- Lines the aluminium leg of a track frame, where the rod carrying the rear idler slides for tensioning. It must also stop the idler from twisting.
- Datum: the leg's rear face. The leg is 75 mm long and has a hexagonal passage right through, 40 mm across flats, corners up and down.
- The rod's shank is a hardened hexagon, 33.94 mm across flats, same attitude, with its corners turned to 37 mm. It reaches 72 mm into the leg and slides 50 mm in and 10 mm out.
- Idler load: 8.6 kN upward, 318 mm behind the datum.
- A tensioning screw pushes forward with up to 17 kN on a ring from 38 to 44 mm across, starting within 10 mm of the leg.
- 24 needed a year. Grit and water; no lubrication plan.

8.6 kN on a 318 mm lever, held within about 75 mm, presses the rod's edges in with tens of kilonewtons. Bare aluminium would be chewed up, so the leg gets a lining of 42CrMo4, bonded in.

The body is turned to 45 mm and milled to 39.9 mm across flats, which leaves room for the adhesive. The hexagon, not the bond, takes the twist. Inside is a 34 mm hexagon, just 0.06 mm over the shank, so the idler stays upright.

With a corner on top, the load wedges the bush open there. A sharp corner would start a crack, so the broach leaves 4 mm radii. The bore's corner still passes the shank's turned one by half a millimetre, and 3.5 mm of steel remains outside it.

A collar 52 mm across and 8 mm thick lies on the leg's rear face. It spreads the screw's thrust over the aluminium and lengthens the guide to 81 mm.

The part in build123d (millimetres):

```python
"""Guide bush. Steel lining of the leg: its hexagons keep the rear idler upright, and the tension screw bears on its collar; z runs rearward, with the leg's rear face at 410, and y is up."""

import math
from build123d import *

GLUE_PLAY = 0.1  # for retaining compound
LEG_X = (335, 410)
ROD_X = (338, 685)
SHANK_FLATS = 34
GUIDE_CORNER = 4  # rounds the corners of the guide bush's bore, which the shank wedges open
GUIDE_FLATS = 40
GUIDE_D = 45
GUIDE_COLLAR = (52, 8)
HEAD_X = LEG_X[1] + GUIDE_COLLAR[1]


def polar(radius, degrees, about=(0, 0)):
    return about[0] + radius * math.cos(math.radians(degrees)), about[1] + radius * math.sin(math.radians(degrees))


def turn_at(before, at, after):
    """The two directions at a corner, and the angle by which it turns left."""
    a, b = (Vector(*at[:2]) - Vector(*before[:2])).normalized(), (Vector(*after[:2]) - Vector(*at[:2])).normalized()
    return a, b, math.atan2(a.cross(b).Z, a.dot(b))


def outline(points, radius=0, bevel=False):
    """A face through corners (x, y) or (x, y, radius); with bevel the third size is a chamfer."""
    if sum(p[0] * q[1] - q[0] * p[1] for p, q in zip(points, [*points[1:], points[0]])) < 0:
        points = points[::-1]
    corners = []
    for i, p in enumerate(points):
        a, b, turn = turn_at(points[i - 1], p, points[(i + 1) % len(points)])
        size, at = p[2] if len(p) > 2 else radius, Vector(*p[:2])
        back = size if bevel else size * math.tan(abs(turn) / 2)
        corners.append((at - a * back, at + b * back, a))
    with BuildSketch(mode=Mode.PRIVATE) as face:
        with BuildLine():
            for (start, end, way), (following, _, _) in zip(corners, [*corners[1:], corners[0]]):
                if (end - start).length > 1e-6:
                    Line(start, end) if bevel else TangentArc(start, end, tangent=way)
                if (following - end).length > 1e-6:
                    Line(end, following)
        make_face()
    return face.sketch


def half_section(points):
    """The half section of a turned piece through (radius, z) or (radius, z, chamfer)."""
    return Plane.XZ * outline(points, bevel=True)


def hexagon(flats, radius=0):
    """With its flats toward X."""
    return outline([polar(flats / math.sqrt(3), 30 + 60 * i) for i in range(6)], radius)


front, body, collar = ROD_X[0] - 1, GUIDE_D / 2, GUIDE_COLLAR[0] / 2
with BuildPart() as bush:
    revolve(half_section([(0, front), (body, front, 1), (body, LEG_X[1]), (collar, LEG_X[1]), (collar, HEAD_X, 1), (0, HEAD_X)]), Axis.Z)
    with BuildSketch(Plane.XY.offset(front)):
        Circle(collar)
        add(hexagon(GUIDE_FLATS - GLUE_PLAY), mode=Mode.SUBTRACT)
    extrude(amount=LEG_X[1] - front, mode=Mode.SUBTRACT)
    extrude(hexagon(SHANK_FLATS, GUIDE_CORNER), HEAD_X, mode=Mode.SUBTRACT)

result = bush.part
```
